- An intermediate gear pair that turns on a fixed, hardened 3 mm pin in a greased gearbox. Nobody will oil it later.
- Heights are from the lower support face; the upper one is at 10.5. It needs 0.25 of play at each end.
- Driven by a pinion of 14 teeth, module 0.6, shift +0.3, 12 mm away, at heights 6.5 to 11.
- Drives a gear of 28 teeth, module 0.8, shift -0.3, 16 mm away, at heights 0.35 to 5.85. Its tip diameter is 23.5.
- A 16.3 mm gear on the driving pinion's axis passes overhead, from height 11.
- A worm 13.8 mm across turns beside it, with its axis level at height 4.75 and passing 6 mm to one side of the pin's. The worm's flat end stands 8.57 from the pin's axis.
- Torque 0.46 N m at 140 rpm, in both directions; 1.5 N m in a jam.
- Pressure angle 20 degrees.
- 60,000 a year.

The centre distances settle the teeth. At module 0.6, 12 mm makes 40 teeth in all, so the gear has 26; at module 0.8, 16 mm leaves 12 for the pinion. The shifts mirror the mates': -0.3 and +0.3, which also thickens the small pinion's teeth.

In a jam the gear's teeth carry 1.5 / 0.0078 = 192 N, and 192 / (3.5 x 0.6 x 0.3) = 305 MPa. So I take sintered steel, hardened. Its pores are filled with oil, and the 3.05 bore is its own bearing for good.

The part is 10 long: a 6.5 pinion below, which in mid-play covers the driven gear's whole face, and a 3.5 gear on top. The gear clears the driven one by 0.9 and the one overhead by 0.75. Its tips, 16.44 across, pass the worm's end by 8.57 - 8.22 = 0.35, the tightest of the three in mid-play.

The pinion's tips, 11.7 across, come to about 1 mm from the gear's root circle. That is too narrow a ring for its own punch, so a shelf in the die forms the step.

The model, in CadQuery:

```python
"""Intermediate gear and pinion in one piece. Z = 0 is the pinion's lower end, 0.25 above the lower support face in mid-play."""

from math import acos, cos, degrees, pi, radians, sin, tan
import cadquery as cq

PIN_D = 3
PIN_PLAY = 0.05
LEAD_IN = 0.3
PRESSURE_ANGLE, BACKLASH = 20, 0.04
GEAR_C = (0.6, 26, -0.3)
PINION_C = (0.8, 12, 0.3)
CLUSTER_GEAR_W = 3.5
PINION_C_W = 6.5


def tip_d(module, teeth, shift):
    return module * (teeth + 2 + 2 * shift)


def polar(radius, angle):
    return radius * cos(radians(angle)), radius * sin(radians(angle))


def turned(outline):
    """A solid of revolution about Z from (radius, z) corners."""
    return cq.Workplane("XZ").polyline(outline).close().revolve(360, (0, 0, 0), (0, 1, 0))


def gear_outline(module, teeth, shift, backlash=BACKLASH):
    """Involute teeth with rounded roots, the first tooth on +X."""
    def involute(angle):
        return tan(angle) - angle

    pitch_r, pressure = module * teeth / 2, radians(PRESSURE_ANGLE)
    base_r, tip_r = pitch_r * cos(pressure), tip_d(module, teeth, shift) / 2
    root_r, foot_r = pitch_r - module * (1.25 - shift), pitch_r - module * (1 - shift)
    half = (module * (pi / 2 + 2 * shift * tan(pressure)) - backlash) / (2 * pitch_r) + involute(pressure)
    start_r = max(base_r, foot_r)
    radii = [start_r + (tip_r - start_r) * (k / 5) ** 1.5 for k in range(6)]
    flank = [(r, degrees(half - involute(acos(base_r / r)))) for r in radii]
    step, foot = 360 / teeth, flank[0][1]
    outline = cq.Workplane("XY").moveTo(*polar(foot_r, -foot))
    for k in range(teeth):
        mid = k * step
        if foot_r < start_r:
            outline = outline.lineTo(*polar(start_r, mid - foot))
        outline = (
            outline
            .spline([polar(r, mid - angle) for r, angle in flank[1:]], includeCurrent=True)
            .threePointArc(polar(tip_r, mid), polar(tip_r, mid + flank[-1][1]))
            .spline([polar(r, mid + angle) for r, angle in flank[-2::-1]], includeCurrent=True)
        )
        if foot_r < start_r:
            outline = outline.lineTo(*polar(foot_r, mid + foot))
        outline = outline.threePointArc(polar(root_r, mid + step / 2), polar(foot_r, mid + step - foot))
    return outline.close()


def bore_with_lead_ins(d, length, edge=LEAD_IN):
    return turned([(0, 0), (d / 2 + edge, 0), (d / 2, edge), (d / 2, length - edge), (d / 2 + edge, length), (0, length)])


pinion = PINION_C
pinion_w = PINION_C_W
gear = GEAR_C

result = (
    gear_outline(*pinion).extrude(pinion_w)
    .union(gear_outline(*gear).extrude(CLUSTER_GEAR_W).translate((0, 0, pinion_w)))
    .cut(bore_with_lead_ins(PIN_D + PIN_PLAY, pinion_w + CLUSTER_GEAR_W))
)
```
